- Clamps the tilting handle of a garden tiller by hand, without tools. Datum: the machine's middle plane, distances to the right.
- Threads into a fixed M10 nut from -16.1 to -7.7 mm, and passes through slots 11 mm wide.
- An M10 nut, fixed on the lever, presses on a washer whose outer face is at 11 mm when clamped.
- Clamping force: 3.5 kN, to keep toothed locks in mesh when someone leans 30 kg on a grip. They overlap by 1.2 mm, and one turn should part them.
- The hand end takes a 26 mm ball knob with an M10 thread 12 mm deep. It has to swing full circles past case flanges that reach 55 mm.
- Outdoors.
- 6,000 a year.

Screw and handle can be one bent rod of 10 mm, which saves a joint that would have to carry the hand's torque.

An M10 thread has 1.5 mm of pitch, so one turn parts the 1.2 mm overlap. At 3.5 kN its 58 mm² see 60 MPa. Tightening takes roughly 0.2 × 3,500 N × 10 mm = 7 Nm, or about 100 N at the knob, which is why the arm is 74 mm long.

The thread starts at -20 mm, nearly 4 mm beyond the fixed nut, and runs for 42 mm. It therefore also carries the pressing nut, which is welded on at the right place.

The rod turns off at 79 mm from the middle plane. The knob's inner side is then at 66 mm and passes the flanges by 11 mm. The bend radius is 15 mm. A second thread, 14 mm long, takes the knob.

S355 bar is threaded at both ends and bent, then zinc-plated after the nut is welded on.

CAD program (FreeCAD, mm):

```python
"""Lock lever."""

import math

import FreeCAD as App
import Part
from FreeCAD import Vector

LOCK_TIP = -20
LOCK_OUT = 79
LOCK_L = 74

radius = 15
d = 10

bend_start = Vector(0, 0, LOCK_OUT - radius)
bend_mid = Vector(
    radius - radius * math.cos(math.pi / 4),
    0,
    LOCK_OUT - radius + radius * math.sin(math.pi / 4),
)
bend_end = Vector(radius, 0, LOCK_OUT)

path = Part.Wire([
    Part.LineSegment(Vector(0, 0, LOCK_TIP), bend_start).toShape(),
    Part.Arc(bend_start, bend_mid, bend_end).toShape(),
    Part.LineSegment(bend_end, Vector(LOCK_L, 0, LOCK_OUT)).toShape(),
])

profile = Part.Wire([Part.makeCircle(d / 2, Vector(0, 0, LOCK_TIP))])

result = path.makePipeShell([profile], True, False)
Part.show(result)
```
